Please design the skin that closes each front corner of a drinks kiosk below its window. It stands in a public walkway, where knees, bags and trolleys hit it, so nothing sharp may face outward.

Take the floor and the line where the front and side walls would meet as datum. Both walls are flat sheet, 1.5 mm thick, and end 120 mm from that line; your outside must run on flush from both. The skin reaches from 30 to 809 mm above the floor. Two horizontal ribs carry it from inside, at 146 to 150 and 805 to 809 mm, with an outer radius of 118.5 mm about the point 120 mm in from both walls. A self-adhesive light strip, 20 mm wide, runs round the outside at 95 mm.

The seams must not show. We need 240 a year, left and right together.

The ends of the two flat walls set a quarter circle of 120 mm outside radius, tangent to both. That leaves no upright edge towards passers-by and a smooth base for the light strip. The lower edge hangs free 30 mm above the floor, where toes can meet it, and left square from the laser it would miss your rule. Both its corners are therefore rounded by 0.5 mm, before the skin is welded in and coated. I ask the designer of the two walls for the same rounding on their lower edges, so that no square corner is left at the seams.

I use 1.5 mm DC01, like the walls: it fills the space between the ribs' 118.5 mm radius and the flush outside, and butt welds between equal sheets are easy to dress. The blank is a plain rectangle, 779 mm high and about π/2 x 119.25 = 187 mm long. It is cut by laser, rounded along its lower edge while still flat, and rolled, because 240 a year does not pay for a press tool.

There are no flanges or holes. The ribs give the support, and the plain quarter is symmetrical, so one part serves both corners. Powder coating follows with the welded cabin.

The model, in build123d:

```python
"""Lower corner. The origin is the centre of its curve, 120 in from both walls, at the skin's lower edge, 30 above the floor."""

import math
from build123d import *

CORNER = 120
SKIRT = 30
SILL = 809
SKIN = 1.5
TOE_ROUND = 0.5  # on both corners of the lower edge, which hangs free where toes can meet it


def polar(r, angle):
    return r * math.cos(math.radians(angle)), r * math.sin(math.radians(angle))


CUT = Mode.SUBTRACT
z = (0, SILL - SKIRT)
t = SKIN
start = 0
end = 90
tail = 0
r = CORNER
lap = 0

inset = math.degrees(lap / (r - t / 2))
sheet, window = (z, start, end, tail, Mode.ADD), ((z[0] + lap, z[1] - lap), start + inset, end if tail else end - inset, tail and tail - lap, CUT)
with BuildPart() as part:
    for (low, high), first, last, flat, mode in [sheet, window] if lap else [sheet]:
        with BuildSketch(Plane.XY.offset(low)):
            Circle(r)
            Circle(r - t, mode=CUT)
            Polygon((0, 0), *[polar(2 * r, 180 + a) for a in (first, (first + last) / 2, last)], align=None, mode=Mode.INTERSECT)
            if flat:
                with Locations((0, -r)):
                    Rectangle(flat, t, align=Align.MIN)
        extrude(amount=high - low, mode=mode)
    fillet(part.edges().filter_by(GeomType.CIRCLE).group_by(Axis.Z)[0], TOE_ROUND)

result = part.part
```
